Between a mast-mounted camera housing and its rear lid, a seal has to keep out rain and hose water to IP65. Both parts are 100 x 80 mm with 6 mm corners, and the housing's opening is 60 x 56 mm with 4 mm corners. Four M4 screws stand on a 77 x 56 mm rectangle about the centre. Each passes through a steel washer 9 mm across and 0.8 thick, which sets the gap between the metal faces. The lid is opened now and then for service, at -20 to 45 °C, and 300 seals are needed a year.

The washers fix the gap at 0.8 mm, so a 1.2 mm sheet of closed-cell EPDM foam is squeezed by a third however hard the screws are driven. When the lid comes off it springs back only in part, since such foam takes a set under a long squeeze. It can be used again while it is still 1.0 mm thick, which leaves a squeeze of a fifth; a thinner or torn one is replaced.

The outline follows the lid's, and the window follows the opening, so no edge hangs into the housing. The four holes are 9 mm, the washers' own size. The foam then holds the washers in place while the lid is offered up. At least 4 mm of foam remains between a hole and the window, and 7 mm to the outside, so water that gets into a screw's hole still meets foam on its way to the window. The tapped holes run through into the housing, and the screws' thread lock closes them; it has to be renewed each time the lid has been off.

At 300 a year the laser cuts it straight from the drawing, and no die has to be bought or stored.

The part in build123d (millimetres):

```python
"""Head gasket."""

from build123d import *

WASHERS = {4: (4.3, 9, 0.8), 6: (6.4, 12, 1.6), 8: (8.4, 16, 1.6), 10: (10.5, 20, 2), 12: (13, 24, 2.5)}  # ISO 7089
HEAD_W = 100
HEAD_H = 80
HEAD_R = 6
LID_SCREWS = (77, 56)
LID_OPENING = (60, 56)
HEAD_GASKET_T = 1.2
HIGH = (Align.CENTER, Align.CENTER, Align.MAX)
CUT = Mode.SUBTRACT


def grid(width, height, at=(0, 0)):
    return [(at[0] + i * width / 2, at[1] + j * height / 2) for i in (-1, 1) for j in (-1, 1)]


def drill(points, d, depth=None, on=Plane.XY):
    """Holes in the piece that is being built: right through, or so deep under the plane."""
    with Locations(on), Locations(*points):
        Cylinder(d / 2, depth or 300, align=HIGH if depth else Align.CENTER, mode=CUT)


def head_section(t, less=0, opening=False):
    with BuildPart() as plate:
        with BuildSketch():
            RectangleRounded(HEAD_W - 2 * less, HEAD_H - 2 * less, max(HEAD_R - less, 2))
            if opening:
                RectangleRounded(*LID_OPENING, 4, mode=CUT)
        extrude(amount=t)
    return plate.part


with BuildPart() as gasket:
    add(head_section(HEAD_GASKET_T, opening=True))
    drill(grid(*LID_SCREWS), WASHERS[4][1])

result = gasket.part
```
